Needed: the lower half of a quadcopter's folding arm, which is also its landing leg. 400,000 a year. Take the hinge axis as x 0, the motor axis as x 18 and the floor as z 0, in mm.

- The upper half ends at z 17.5. It offers a spigot 2.1 across and 0.4 long at x 11.2, with a pilot for a 1.2 screw.
- Hinge post: 3.5 across with lands to 3.7; a hull lug supports the hinge from z 16.4 down.
- On assembly the part slides down the post past a sprung tooth that reaches to 2.6 from the axis, at 93° to the arm on one side or the other.
- Motor can: 6 across, bottom at z 10. It may shift by 0.3 at most when a propeller is pressed on from above.
- Two 0.5 leads leave the motor's bottom and enter the upper half at x 14.7.
- Standing load: up to 6.3 N on the leg.

Pressing a propeller on pushes the motor down, and friction alone should not resist that. A ledge at z 9.8 therefore backs the can and leaves 0.2 mm for a long one. Four crush ribs only centre it.

The part is an ABS moulding. A thin cover plate, 1.1 mm, closes the arm and ends in a ring round the post. The ring has a notch on each side, so it passes the tooth on either a front or a rear hinge.

The leg is a tube with walls of about 1 mm round the can and 1.5 mm below the ledge, that closes to a cone and a 2 mm toe. The leads need a way up beside the can, and the tube's wall has no room for one. I add a keel on the hinge side with a passage 1.4 mm wide and a funnel at its top. Two opposed 2 mm slots open the lower leg. A pad under the plate seats the single screw, and a shallow socket takes the spigot.

CAD program (CadQuery, mm):

```python
"""Foot right."""

import math
import cadquery as cq

DRAFT, RIB_DRAFT = 1.0, 0.6
GAP, LEAD = 0.1, 0.3  # between mouldings; lead-in chamfers
ARM_LENGTH = 18
ARM_SWEEP = 3
ARM_LOW = 16.4
ARM_SEAM = 17.5
SMALL_CLEAR = 1.4
RING_R, RING_BORE = 3.1, 3.7  # post and bore have the same draft
NOTCH_DEPTH = 0.35
TOOTH_SIDE = 1.15
TOOTH_FLANK = 35
PRELOAD = 0.2
BEAM_ROWS = [(0, 2), (7, 2), (10, 2.6), (16, 2.6)]  # x, half width
FOOT_SCREW_X = 11.2
SPIGOT_D = 2.1
SPIGOT_DEEP = 0.4
FOOT_PAD_W = 3.4
BAND_R = 4.8
FOOT_R = 4.1
FOOT_SHOULDER, TOE_R, TOE_TOP = 5.6, 1.0, 2.4
FOOT_SLOT, FOOT_SLOT_TOP, FOOT_SLOT_IN, FOOT_SLOT_ANGLE = 2.0, 12.7, 1.7, 50
KEEL_OUT, KEEL_IN, KEEL_W, KEEL_LOW = 4.75, 3.7, 1.4, 7.6  # way of the motor leads; it stands proud to keep its wall
MOTOR_D = 6
MOTOR_LENGTH = 14
MOTOR_TOP = 24
MOTOR_SEAT, SEAT_LEDGE, SEAT_SPARE = 6.1, 0.45, 0.2  # the can is shut in between crown and ledge, with room for a long one
CRUSH_BORE, CRUSH_D, CRUSH_LENGTH = 5.9, 0.6, 2.4  # ribs that centre the can; their bore is this or up to 0.05 less
MOTOR_LOW = MOTOR_TOP - MOTOR_LENGTH
FOOT_PAD_Z = ARM_LOW - SPIGOT_DEEP


def slope(degrees):
    return math.tan(math.radians(degrees))


def rise(points, z0, z1, draft=0.0):
    """An outline drawn at z0 and carried up or down to z1, narrowing by the draft."""
    prism = cq.Workplane("XY").polyline(points).close().extrude(abs(z1 - z0), taper=draft)
    return (prism if z1 > z0 else prism.mirror("XY")).translate((0, 0, z0))


def rib(x0, x1, y0, y1, z0, z1, draft=0.0):
    return rise([(x0, y0), (x1, y0), (x1, y1), (x0, y1)], z0, z1, draft)


def turned(points, x=0.0, y=0.0):
    """An (r, z) outline turned about the upright through x, y."""
    return cq.Workplane("XZ", origin=(x, y, 0)).polyline(points).close().revolve(360, (0, 0), (0, 1))


def boss(x, y, d, z0, z1, tip, draft=0.0):
    """A round boss or pin, d across at z0, with a chamfer at z1."""
    r, way = d / 2 - abs(z1 - z0) * slope(draft), math.copysign(1, z1 - z0)
    return turned([(0, z0), (d / 2, z0), (r, z1 - way * tip), (r - tip, z1), (0, z1)], x, y)


def bore(x, y, d, z0, z1, lead=0.0, draft=0.0):
    """A hole, d across halfway from its mouth at z0 to z1."""
    way, flare = math.copysign(1, z1 - z0), abs(z1 - z0) / 2 * slope(draft)
    mouth = [(d / 2 + lead, z0), (d / 2 + flare, z0 + way * lead)] if lead else [(d / 2 + flare, z0)]
    return turned([(0, z0), *mouth, (d / 2 - flare, z1), (0, z1)], x, y)


def polar(r, degrees, x=0.0, y=0.0):
    return x + r * math.cos(math.radians(degrees)), y + r * math.sin(math.radians(degrees))


def v_outline(degrees, depth, blunt):
    """The V of the detent, pointing at the hinge's axis from that direction."""
    tip = polar(RING_R - depth, degrees)
    near = blunt / math.sin(math.radians(TOOTH_FLANK))
    left, right = ([polar(far, degrees + side * (90 - TOOTH_FLANK), *tip) for far in (near, TOOTH_SIDE)] for side in (1, -1))
    return [*left, *reversed(right)]


def ring_bore(z0, z1):
    """The part of the hinge's drafted bore from z0 up to z1."""
    return bore(0, 0, RING_BORE - (z0 + z1 - 2 * ARM_LOW) * slope(RIB_DRAFT), z0, z1, LEAD, RIB_DRAFT)


def foot_slots():
    """Two opposed slots, the outer one toward the nose."""
    corners = [
        polar(side * FOOT_SLOT / 2, FOOT_SLOT_ANGLE + 90, *polar(r, FOOT_SLOT_ANGLE, ARM_LENGTH))
        for r, side in ((FOOT_SLOT_IN, 1), (FOOT_SLOT_IN, -1), (BAND_R + 1, -1), (BAND_R + 1, 1))
    ]
    slot = rise(corners, 1, FOOT_SLOT_TOP, RIB_DRAFT)
    return slot.union(slot.rotate((ARM_LENGTH, 0, 0), (ARM_LENGTH, 0, 1), 180))


def keel_way():
    """The way of the leads, from under the motor up into the beam."""
    way = rib(ARM_LENGTH - KEEL_IN, ARM_LENGTH - 1, -KEEL_W / 2, KEEL_W / 2, ARM_SEAM, KEEL_LOW, RIB_DRAFT)
    # a funnel gathers them as the foot goes on
    funnel = rib(ARM_LENGTH - KEEL_IN - 0.6, ARM_LENGTH - 1, -KEEL_W / 2 - 0.5, KEEL_W / 2 + 0.5, ARM_SEAM, ARM_SEAM - 1.2, 30)
    return way.union(funnel)


seat, low_r, ledge = MOTOR_SEAT / 2, FOOT_R - (ARM_SEAM - FOOT_SHOULDER) * slope(RIB_DRAFT), MOTOR_LOW - SEAT_SPARE
foot = turned(
    [
        (0, 0), (0.55, 0), (TOE_R - GAP, 0.45), (TOE_R, TOE_TOP - 0.4), (1.9, TOE_TOP + 0.5),
        (low_r - 0.5, FOOT_SHOULDER - 0.7), (low_r, FOOT_SHOULDER), (FOOT_R, ARM_LOW - 0.2),
        (BAND_R - 2 * GAP, ARM_LOW + 0.2), (BAND_R - GAP / 2, ARM_SEAM), (0, ARM_SEAM),
    ],
    ARM_LENGTH,
)
keel = [(ARM_LENGTH - KEEL_OUT, -1.3), (ARM_LENGTH - 2.4, -2.9), (ARM_LENGTH - 2.4, 2.9), (ARM_LENGTH - KEEL_OUT, 1.3)]
foot = foot.union(rise(keel, ARM_LOW + GAP, FOOT_SHOULDER + 0.2, RIB_DRAFT))
foot = foot.cut(turned([(FOOT_R - GAP, FOOT_SHOULDER), (KEEL_OUT + 1, FOOT_SHOULDER), (KEEL_OUT + 1, KEEL_LOW + 0.7)], ARM_LENGTH))

beam = [*((x, -half) for x, half in BEAM_ROWS), *reversed(BEAM_ROWS)]
foot = (
    foot.union(rise(beam, ARM_SEAM, ARM_LOW, DRAFT))
    .union(boss(0, 0, 2 * RING_R - GAP, ARM_SEAM, ARM_LOW, 0.2, DRAFT))
    .cut(ring_bore(ARM_LOW, ARM_SEAM))
)
for side in (1, -1):  # it passes the free tooth on its way down the post, at the front or the rear
    foot = foot.cut(rise(v_outline(side * (90 + ARM_SWEEP), NOTCH_DEPTH + PRELOAD + GAP, GAP), ARM_LOW, ARM_SEAM))

# The screw's pad runs into the keel; the arm's spigot sits in its socket
pad = cq.Workplane("XY", origin=(FOOT_SCREW_X + 2, 0, FOOT_PAD_Z)).slot2D(4 + FOOT_PAD_W, FOOT_PAD_W).extrude(SPIGOT_DEEP)
foot = (
    foot.union(pad)
    .cut(bore(FOOT_SCREW_X, 0, SPIGOT_D + GAP, ARM_SEAM, ARM_SEAM - SPIGOT_DEEP, 0.15))
    .cut(bore(FOOT_SCREW_X, 0, SMALL_CLEAR, FOOT_PAD_Z, ARM_SEAM))
)

close = MOTOR_D / 2 + 0.02
# A drafted lead-in, the can's straight seat, the ledge that backs it when a propeller is pressed on, and the hollow cone
hollow = turned(
    [
        (0, ARM_SEAM), (seat + LEAD, ARM_SEAM), (seat + GAP / 2, ARM_SEAM - LEAD), (seat, FOOT_SLOT_TOP + GAP),
        (close, FOOT_SLOT_TOP), (close, ledge), (seat - SEAT_LEDGE - GAP, ledge),
        (seat - SEAT_LEDGE - 2 * GAP, FOOT_SHOULDER), (TOE_R, TOE_TOP + 1.2), (0, TOE_TOP + 1.2),
    ],
    ARM_LENGTH,
)
foot = foot.cut(hollow)

# Ribs in the motor's seat, from its blind end to their lead-in
for turn in (70, 105, 250, 285):
    x, y = polar((CRUSH_BORE + CRUSH_D) / 2, FOOT_SLOT_ANGLE + turn, ARM_LENGTH)
    foot = foot.union(boss(x, y, CRUSH_D, ledge, MOTOR_LOW + CRUSH_LENGTH, 0.2))

result = foot.cut(keel_way()).cut(foot_slots())
```
